A drone's arm folds sideways by 90° for transport, and this is the hub-side half of the joint. Take x = 0 at the joint face, on the arm's axis, with x outwards. The inner arm tube, 30 × 26 mm carbon, ends at x = −32, with a hole for an M4 set screw on top at x = −47. The outer half butts at x = 0 and has one lug, 8 mm thick and 5.5 mm in radius, round a vertical 4 × 18 mm spring pin 11.5 mm to the side. A sliding sleeve nut with a 37 × 3 stub trapezoidal thread engages from x = −21 to −9, reaches back to x = −25, and runs on over both halves with a 34.1 mm bore. Three motor leads pass through the middle in a bush of 13.9 mm. Peak thrust is 81 N, 400 mm out. A folded arm must stay where it is put. Yearly need: 1,200.

Nearly all of this piece is round about the arm's axis, so it is turned from 6061-T6 bar; the lugs and cross holes are then milled.

A 25.9 mm spigot, 30 mm long, is bonded into the tube and pinned by the M4 set screw. At its root the moment is 81 × 432 = 35 N·m, which gives 29 MPa with the 19 mm hollow. The hollow narrows to 14 mm for the cable bush.

The thread for the sleeve has 1.5 mm chamfers, so its last turn leaves no thin fin. Beyond it a 34 mm pilot fits the sleeve's bore.

Two lugs, 4.9 mm thick, leave 8.2 mm for the mating lug. Their 3.97 mm holes grip the spring pin, which brakes the fold. The butt face reaches 2.5 mm past the axis towards the pin, so the sleeve's pull bears on the face and not on the pin. Behind the lugs a floor at x = −5.6 stops the arm at 90°.

The part in CadQuery (millimetres):

```python
"""Fold fork."""

import math
import cadquery as cq

BOND = 0.1  # play of a bonded spigot, on the diameter
ARM_BORE = 26
FOLD_D, FOLD_BORE, FOLD_HOLLOW = 34, 14, 19  # pilot, cable way and the hollow of the spigots
FOLD_PIN_Y, FOLD_PIN_D, FOLD_PIN_L = 11.5, 4, 18
FOLD_PIN_HOLE = FOLD_PIN_D - 0.03  # alike in both halves: the spring pin brakes the hinge with over 1 N m, so that a folded arm stays
LUG_R = FOLD_D / 2 - FOLD_PIN_Y
LUG_W, LUG_PLAY, LUG_FRONT = 8, 0.1, 6.5
FOLD_FLOOR = LUG_R + 0.1  # the tongue's flank meets the fork's floor when the arm is folded
FOLD_BUTT_Y = 2.5  # the butt faces reach past the axis, so that the sleeve's pull bears on them and not on the pin
SPIGOT_D, SPIGOT_L, HOLLOW_L = ARM_BORE - BOND, 30, 45
FORK_L = 32
COLLAR_D, COLLAR_W = 40, 6
LOCK_D, LOCK_ROOT, LOCK_PITCH, LOCK_FROM, LOCK_TO = 37, 34.4, 3, -21, -9  # stub trapezoidal thread on the fork
LOCK_ANGLE = 30
LOCK_TIP = 1.2
LOCK_UNDERCUT = 0.2
LOCK_CHAMFER, LOCK_RUN_OUT = 1.5, 0.5  # both ends of each thread are chamfered, so that its last turn leaves no fin; the chamfer's foot stands so far into the relief
KEY_M = 4
KEY_FROM_END = SPIGOT_L / 2


def turned(outside, inside):
    """Round piece about x; outside and inside are rows of (place along the axis, diameter), both rising."""
    points = [(s, d / 2) for s, d in [*outside, *reversed(inside)]]
    return cq.Workplane("XZ").polyline(points).close().revolve(360, (0, 0, 0), (1, 0, 0))


FORK_END = -FORK_L - SPIGOT_L
FORK_KEY = -FORK_L - KEY_FROM_END
FORK_RELIEF = LOCK_ROOT - LOCK_UNDERCUT
FORK_GROOVE = LOCK_FROM - LOCK_PITCH / 2  # where the thread's groove begins, underneath
FORK_RUN_OUT = LOCK_FROM - LOCK_RUN_OUT
FORK_OUTSIDE = [(FORK_END, SPIGOT_D - 2), (FORK_END + 1, SPIGOT_D), (-FORK_L, SPIGOT_D), (-FORK_L, COLLAR_D - 2), (-FORK_L + 1, COLLAR_D), (COLLAR_W - FORK_L, COLLAR_D),
                (COLLAR_W - FORK_L, FORK_RELIEF), (FORK_RUN_OUT, FORK_RELIEF), (FORK_RUN_OUT + LOCK_CHAMFER, LOCK_D), (LOCK_TO - LOCK_CHAMFER, LOCK_D), (LOCK_TO, FOLD_D), (LUG_R, FOLD_D)]
FORK_INSIDE = [(FORK_END, FOLD_HOLLOW), (FORK_END + HOLLOW_L, FOLD_HOLLOW), (FORK_END + HOLLOW_L + 1.5, FOLD_BORE), (LUG_R, FOLD_BORE)]
FORK_LUGS = [(LUG_W / 2 + LUG_PLAY, FOLD_PIN_L / 2), (-FOLD_PIN_L / 2, -LUG_W / 2 - LUG_PLAY)]


def fold_relief(way, lugs):
    """All that is cut off the end of a fold's half, whose lugs point that way along x."""
    block = cq.Workplane("XY").box(FOLD_D, 2 * FOLD_D, 2 * FOLD_D)
    relief = block.translate((way * FOLD_D / 2, 0, 0)).union(
        block.translate((way * (FOLD_D / 2 - FOLD_FLOOR), FOLD_BUTT_Y + FOLD_D, 0))
    )
    profile = (
        cq.Sketch()
        .push([(0, FOLD_PIN_Y)])
        .circle(LUG_R)
        .reset()
        .push([(-way * FOLD_FLOOR / 2, FOLD_PIN_Y + 0.5)])
        .rect(FOLD_FLOOR, 2 * LUG_R + 1)
        .reset()
        .rect(FOLD_D, 2 * LUG_FRONT, mode="s")
        .clean()
    )
    for low, high in lugs:
        relief = relief.cut(cq.Workplane("XY").workplane(offset=low).placeSketch(profile).extrude(high - low))
    return relief


def fold_half(outside, inside, way, lugs, key):
    pin_hole = cq.Workplane("XY", origin=(0, FOLD_PIN_Y, 0)).circle(FOLD_PIN_HOLE / 2).extrude(FOLD_D / 2, both=True)
    key_hole = cq.Workplane("XY", origin=(key, 0, 0)).circle(KEY_M / 2).extrude(FOLD_D)
    return turned(outside, inside).cut(fold_relief(way, lugs)).cut(pin_hole).cut(key_hole)


def lock_groove(floor, mouth):
    """One turn of the lock thread's groove about x, between those diameters."""
    wide = LOCK_TIP + abs(mouth - floor) * math.tan(math.radians(LOCK_ANGLE / 2))
    helix = cq.Wire.makeHelix(LOCK_PITCH, LOCK_PITCH, (floor + mouth) / 4)
    return (
        cq.Workplane("XZ")
        .polyline([(floor / 2, -LOCK_TIP / 2), (mouth / 2, -wide / 2), (mouth / 2, wide / 2), (floor / 2, LOCK_TIP / 2)])
        .close()
        .sweep(helix, isFrenet=True)
        .rotate((0, 0, 0), (0, 1, 0), 90)
    )


def lock_turns(start):
    return [(start + LOCK_PITCH * k, 0, 0) for k in range(math.ceil((LOCK_TO + LOCK_TIP - start) / LOCK_PITCH))]


groove = lock_groove(LOCK_ROOT, LOCK_D + 0.4)
fork = fold_half(FORK_OUTSIDE, FORK_INSIDE, 1, FORK_LUGS, FORK_KEY)
for place in lock_turns(FORK_GROOVE):
    fork = fork.cut(groove.translate(place))

result = fork
```
